On a duct crawler's 12 mm drive shaft, this ring gives a double-lip seal a surface to run on at 49 rpm, in abrasive dust and wash water. It fills the 6 mm between a ball bearing's inner ring, about 17 mm across, and the flat face of a pulley, and a shaft nut clamps all three with about 8 kN; counted from the bearing, a circlip whose lugs reach in to 20.4 mm diameter takes the first 1.2 mm, and the lips, made for a 20 mm surface, run at 2.4 and 4.5 mm. No water may creep along the shaft under the ring, and 240 are needed a year.

Grit caught under a lip wears a groove, so the surface must be hard and must not rust. Stainless 420 hardens to 50 HRC. The sleeve is turned with stock left on, hardened, then ground outside, in the bore and on its ends. Square ends matter because they are clamped between bearing and pulley.

The first 0.3 mm is a neck of 17 mm. It keeps the wider part of the sleeve off the bearing's seal and bears on the inner ring only. Its area of 113 mm² carries the 8 kN at about 70 MPa.

A cone then leads the seal on, from 18 mm at the neck to the full 20 mm at 2.1 mm, just before the inner lip. Its slope is 29°, and it clears the circlip's lugs by about 0.7 mm. A neck that ran on past the circlip, to 1.3 mm, would leave the cone only 0.8 mm: at 30° it would begin at about 19 mm, on a square edge. A lip for a 20 mm shaft relaxes to about that size, so it could catch there and be cut.

At the pulley's end the bore opens to 14.4 mm for 2.2 mm. A 12 × 1.5 O-ring there is squeezed by about a fifth against the shaft and closes the path underneath. The rest of the bore, 12.05 mm, slides over the shaft.

The model, in build123d:

```python
"""Seal sleeve. Hardened to 50 HRC and plunge-ground where the lips run."""

from math import radians, tan
from build123d import *

PULLEY_X = 60  # inner face of the pulleys
LEAD = 1  # rise of the outside cone, on the radius: it begins below the relaxed lip's 19 mm
BEARING_X = 46
MAIN_BEARING = (12, 28, 8)
SLEEVE_D, SLEEVE_BORE, SLEEVE_X = 20, 12.05, BEARING_X + MAIN_BEARING[2]
SLEEVE_L, SLEEVE_NECK_D, SLEEVE_NECK_L, SLEEVE_LEAD = PULLEY_X - SLEEVE_X, 17, 0.3, 1.8
SLEEVE_RING_D, SLEEVE_RING_W = 14.4, 2.2  # O-ring 12 x 1.5 between sleeve and shaft


def drill_point(d):
    return d / 2 * tan(radians(20))


def turned(corners, mode=Mode.ADD):
    """A body of revolution about z, from its (diameter, z) corners."""
    wire = Wire.make_polygon([(d / 2, 0, z) for d, z in corners])
    add(Solid.revolve(Face(wire), 360, Axis.Z), mode=mode)


def bore(*steps, lead=0, point=False):
    """A stepped hole from its (diameter, depth) steps, with a lead-in at its mouth and the drill's point at its end."""
    corners, top = [(0, 0)] + [(steps[0][0] + 2 * lead, 0)] * bool(lead), lead
    for d, depth in steps:
        corners, top = corners + [(d, -top), (d, -depth)], depth
    turned(corners + [(0, -top - point * drill_point(steps[-1][0]))], mode=Mode.SUBTRACT)


def sleeve_profile():
    """(diameter, z) along the seal sleeve's outside: its neck bears on the inner ring, and its cone passes the circlip and leads the seal on."""
    return [(SLEEVE_NECK_D, 0), (SLEEVE_NECK_D, SLEEVE_NECK_L), (SLEEVE_D - 2 * LEAD, SLEEVE_NECK_L), (SLEEVE_D, SLEEVE_NECK_L + SLEEVE_LEAD), (SLEEVE_D, SLEEVE_L)]


with BuildPart() as sleeve:
    turned([(0, 0), *sleeve_profile(), (0, SLEEVE_L)])
    with Locations((0, 0, SLEEVE_L)):
        bore((SLEEVE_RING_D, SLEEVE_RING_W), (SLEEVE_BORE, SLEEVE_L), lead=0.3)

result = sleeve.part
```
